When a low-voltage switch breaks its current, hot gas leaves through openings in the side of each nylon pole housing, and this piece must turn it toward the back plate, away from the operator. The wall is 2.5 mm thick; its opening measures 11.5 mm front to back and 5 mm high at the outer face and widens inward by 15° on every side, and the neighbouring housing stands 10.6 mm away. The piece goes in from the inside before the housing is closed, must not be blown out by the gas pressure, and is needed 160,000 times a year.

Gas pushes outward, so the fixing should tighten under that push. The foot is a wedge, 2.3 mm deep with 15° flanks, that fills the opening from inside and can't pass through it. It stays just below the wall's inner face.

PA6-GF30 V0, injection moulded, matches the nylon wall, so the cap can be welded in by ultrasound. Its flame rating suits the arc gas.

Outside, the hood stands only 2.6 mm proud, well within the 10.6 mm gap. A 3 mm wide channel enters from below and opens only at the back end, through a mouth about 1.4 mm high. The roof and the closed front end are 1.2 mm thick. The channel has 1° of draft, and a 0.6 mm chamfer breaks the outer rim.

The model, in CadQuery:

```python
"""Vent cap. A hood that turns the arc's gas toward the back plate."""

import math

import cadquery as cq

WALL = 2.5
DRAFT = 1
VENT_L = 11.5
VENT_H = 5
VENT_OUT = 2.6
VENT_FOOT, VENT_WEDGE = 2.3, 15  # the arc's gas presses the cap's foot into its seat


def vent_cap_body():
    spread = 2 * VENT_FOOT * math.tan(math.radians(VENT_WEDGE))
    foot = (
        cq.Workplane("XY", origin=(VENT_L / 2, 0, 0))
        .rect(VENT_L + spread, VENT_H + spread)
        .extrude(VENT_FOOT, taper=VENT_WEDGE)
    )
    hood = (
        cq.Workplane("XY", origin=(VENT_L / 2, 0, VENT_FOOT))
        .rect(VENT_L, VENT_H)
        .extrude(VENT_OUT, taper=3)
    )
    return foot.union(hood).faces(">Z").edges().chamfer(0.6)


pocket = (
    cq.Workplane("XY")
    .moveTo(-1, 1 - VENT_H / 2)
    .rect(VENT_L - 1.2 + 1, VENT_H - 2, centered=False)
    .extrude(WALL + VENT_OUT - 1.4, taper=DRAFT)
)
cap = vent_cap_body().cut(pocket)

result = cap
```
